In a water purifier, mains water passes through cartridges in screw-on bowls. This part closes a bowl, hangs it from a shelf and connects the pipes.

Heights are from the bowl's rim, on its axis.

- Bowl: an 82.6 mm nose carries a 2.5 mm O-ring in the top 4 mm. An 86 mm land follows, then a 91 mm thread of 3 mm pitch from 13 to 28 mm down, then a flange.
- Cartridge: 28 mm core, up to 73 mm across. Its 45 mm end gasket seals 2 mm above the rim. Water enters around it and leaves through the core.
- Shelf: underside at 41 mm, with four 4.5 mm holes on a 44 mm square and a slot 21 mm wide for the ports.
- Ports: G1/4, facing up at 46 mm; outlet on the axis, inlet 28 mm beside it.
- The next filter's axis is 106 mm away.
- 6 bar, surviving 18; 2 to 35 °C; about 5 N m from unscrewing.
- 6,000 a year.

Pressure decides the material and the shape. The head is injection moulded in glass-filled polypropylene, with a domed top and a wall of about 4.5 mm. At the O-ring the plain wall sees 0.6 x 43.3 / 4.5 = 5.8 MPa, or 17 MPa at triple pressure.

The O-ring seals in a smooth 86.6 mm bore ahead of the thread, so the thread stays dry. The gap to the nose is about 2.0 mm, which squeezes the ring by a fifth. Below it the bore widens to 87.6 mm to lead the ring in.

A hollow post reaches 7 mm into the cartridge's core. Its ring-shaped knife edge bites the end gasket and parts raw water from filtered: the inlet opens outside the post, the outlet inside.

Four bosses take the shelf's screws. Their blind holes are 12.5 mm deep and leave about 3.5 mm of plastic over the water. A rib between the two ports takes the moulding gate, so no gate mark lies on a port's sealing face.

The model, in CadQuery:

```python
"""Filter head."""

from math import radians, tan
import cadquery as cq

DRAFT = 0.5
VESSEL_WALL = 4.5
NOSE = 4
SEAL_STEP = 2.2
BOWL_D = 91
NECK_LAND, NECK_THREAD = 9, 15  # length of the plain land and of the thread
HEAD_CEILING, HEAD_H, HEAD_PORT_H, HEAD_INLET, HEAD_HOLES, HEAD_BLEND = 28, 41, 46, 28, 44, 1.2
CARTRIDGE_CORE = 28
CARTRIDGE_TOP = 2
G14 = 13.16
PORT_BOSS = 10
PORT_THREAD_L = 11


def rise(run, angle):
    return run * tan(radians(angle))


def corners(width, height):
    return [(u * width / 2, v * height / 2) for u in (-1, 1) for v in (-1, 1)]


def turned(*points):
    """A solid about Z from (radius, z) corners; a third number rounds that corner."""
    profile = cq.Sketch().polygon([p[:2] for p in (*points, points[0])])
    for u, v, radius in (p for p in points if len(p) == 3):
        profile = profile.vertices(cq.selectors.NearestToPointSelector((u, v, 0))).fillet(radius).reset()
    return cq.Workplane("XZ").placeSketch(profile).revolve(360, (0, 0, 0), (0, 1, 0))


def boss(radius, length):
    """A drafted boss that hangs from its end face at z = 0."""
    return turned((0, 0), (radius, 0), (radius + rise(length, 1), -length), (0, -length))


def spigot(root):
    """The post that centres a cartridge; its knife edge bites into the end gasket at z = 0."""
    r = CARTRIDGE_CORE / 2
    return turned((r - 1.7, -root), (r + 2.8, -root), (r + 2.5, 0), (r + 1.9, 0), (r + 1, -1.2), (r - 0.2, -1.2), (r - 0.5, 7), (r - 1.35, 7))


def gate_bridge(pitch, depth, width):
    """A rib between two port bosses. It takes the sprue, clear of their sealing faces."""
    top, bottom = width / 2, width / 2 + rise(depth, DRAFT)
    return (
        cq.Workplane("YZ", origin=(PORT_BOSS - 1, 0, 0))
        .polyline([(-top, 0), (-bottom, -depth), (bottom, -depth), (top, 0)])
        .close()
        .extrude(pitch - 2 * PORT_BOSS + 2)
    )


root = HEAD_CEILING / 2
port_boss = boss(PORT_BOSS, HEAD_PORT_H - root)
bosses = (
    port_boss
    .union(gate_bridge(HEAD_INLET, HEAD_PORT_H - root, 2.3))
    .union(port_boss.translate((HEAD_INLET, 0, 0)))
    .translate((0, 0, HEAD_PORT_H))
)
# the four corners between the bridge and the port bosses
bosses = bosses.edges(
    cq.selectors.BoxSelector((PORT_BOSS - 1, -2, root + 1), (HEAD_INLET - PORT_BOSS + 1, 2, HEAD_H - 1))
).fillet(HEAD_BLEND + 0.3)

# A domed cap for the bowl's neck
r, seal = BOWL_D / 2, BOWL_D / 2 - SEAL_STEP
start, skirt = 1 - NOSE - NECK_LAND, -(NOSE + NECK_LAND + NECK_THREAD)
crown, top = seal - rise(HEAD_CEILING, 1), HEAD_CEILING + VESSEL_WALL
head = turned((0, skirt), (r + VESSEL_WALL, skirt), (r + VESSEL_WALL - 0.2, start + 1), (seal + VESSEL_WALL, start + 6),
              (crown + VESSEL_WALL, top, top - 1.5), (0, top))
head = head.union(bosses)
for x, y in corners(HEAD_HOLES, HEAD_HOLES):
    head = head.union(boss(4.4, HEAD_H - root).translate((x, y, HEAD_H)))

# blend the feet of the bosses into the dome, leaving out the rim of its flat top
head = (
    head.edges()
    .filter(lambda e: top - 10 < e.Center().z < top + 0.1 and not (e.geomType() == "CIRCLE" and e.radius() > 16))
    .fillet(HEAD_BLEND)
)

# The bore squeezes the O-ring by a fifth, ahead of the thread, which stays dry
head = head.cut(
    turned((0, skirt), (r, skirt), (r, start), (seal + 0.5, start), (seal + 0.07, start + 1.5), (seal - 0.04, 0),
           (crown, HEAD_CEILING, HEAD_CEILING - 1.5), (0, HEAD_CEILING))
)

# cored deeper inside the post, under the outlet's boss
head = head.cut(cq.Workplane("XY", origin=(0, 0, HEAD_CEILING)).circle(CARTRIDGE_CORE / 2).extrude(1, both=True))
head = head.union(
    spigot(HEAD_CEILING + 2 - CARTRIDGE_TOP).rotate((0, 0, 0), (1, 0, 0), 180).translate((0, 0, CARTRIDGE_TOP))
)
head = head.edges(
    cq.selectors.BoxSelector((-12, -12, HEAD_CEILING - 0.5), (12, 12, HEAD_CEILING + 1.5))
).fillet(HEAD_BLEND)

head = head.cut(
    cq.Workplane("XY", origin=(0, 0, HEAD_H))
    .pushPoints(corners(HEAD_HOLES, HEAD_HOLES))
    .circle(3.3 / 2)
    .extrude(-12.5)
)

# G1/4 ports
port = turned((0, 0), (G14 / 2, 0), (G14 / 2, -PORT_THREAD_L), (5.7, -PORT_THREAD_L),
              (6, root - HEAD_PORT_H), (0, root - HEAD_PORT_H))
for x in (0, HEAD_INLET):
    head = head.cut(port.translate((x, 0, HEAD_PORT_H)))

result = head
```
